Two side plates hang a 1.3 kg safety scanner in the tail of a driverless truck; 300 are needed a year. The origin is the scanner's axis at its foot. The scanner stands on a shelf 104 mm wide and 4.76 mm thick, with its top at zero, that runs from 50 mm behind the axis to 70 mm ahead. Its case is 90 mm wide. The load goes up into a deck plate whose top is at 105 mm, with a slot 113.5 mm wide for the assembly. Screws with heads 5.5 mm high hold the deck down, the nearest 131 mm out and 24 mm ahead. The scanner's light leaves between 108 and 138 mm up and needs a free view of at least 210°, centred on the rear. Ahead, from 38 mm on, everything must pass a wall opening 130 mm wide, which is open below and whose sides end 192 mm up. The wall bows out to the rear with a radius of 1050 mm. A guard crosses over the plates 25 to 31 mm ahead, with its lower edge 174 mm up. The aim must survive knocks on the tail.

Each plate ties the shelf to the deck in one flat piece, with no bends to get wrong. It is laser-cut from 4.76 mild steel and welded along both. That thickness fills the slot: 104 + 2 x 4.76 = 113.5. The scanner keeps 7 on each side, and the wall opening 8.

The lower edge is level with the shelf's underside, and the plate is as long as the shelf, 120. Over the rear part it ends at 105, flush with the deck, so it keeps out of the light.

From 26 ahead of the axis the plate rises to 162, beside the back of the scanner's head. Its outer corner is 57 out and 26 forward, so it cuts the view at atan(26/57) = 24.5° past sideways. The plates alone would leave 180 + 2 x 24.5 = 229°. The bowed wall cuts in sooner, at acos(1050 / (1050 + 38)) = 15.2° past sideways, so the free view is 180 + 2 x 15.2 = 210.4°. That leaves 0.4° as drawn, which 1 mm nearer the wall uses up, and welds can stray by more. The scanner's holes in the shelf and the rear end of the deck's slot must go 2 mm to the rear: acos(1050 / (1050 + 40)) = 15.6°, which gives 211.2°.

The deck's screws still miss the need. Their heads reach 105 + 5.5 = 110.5, 2.5 into the light, and the nearest stand atan(24/131) = 10.4° past sideways, where the view must be free. A packing plate 4.76 thick must go under the scanner, with M5 x 16 screws in place of M5 x 12; the light then starts at 112.8, over the heads. The side plates stay as they are. Both sides use the same plate.

The part in CadQuery (millimetres):

```python
"""Scanner cheek, drawn about the middle of its thickness, which stands 54.4 to either side of the scanner's axis.
y runs ahead. SKIRT_Z1, SCANNER_Z and the 212 are heights over the floor; z = 0 is the scanner's foot."""

import cadquery as cq

T5 = 4.76
SKIRT_Z1 = 155
SCANNER_Z = 50

top, deck = 212 - SCANNER_Z, SKIRT_Z1 - SCANNER_Z

result = (
    cq.Workplane("YZ")
    .polyline([(-50, -T5), (70, -T5), (70, top), (26, top), (26, deck), (-50, deck)])
    .close()
    .extrude(T5 / 2, both=True)
    .edges("|X and >Z")
    .fillet(3)
    .edges(cq.selectors.NearestToPointSelector((0, 26, deck)))
    .fillet(5)
)
```
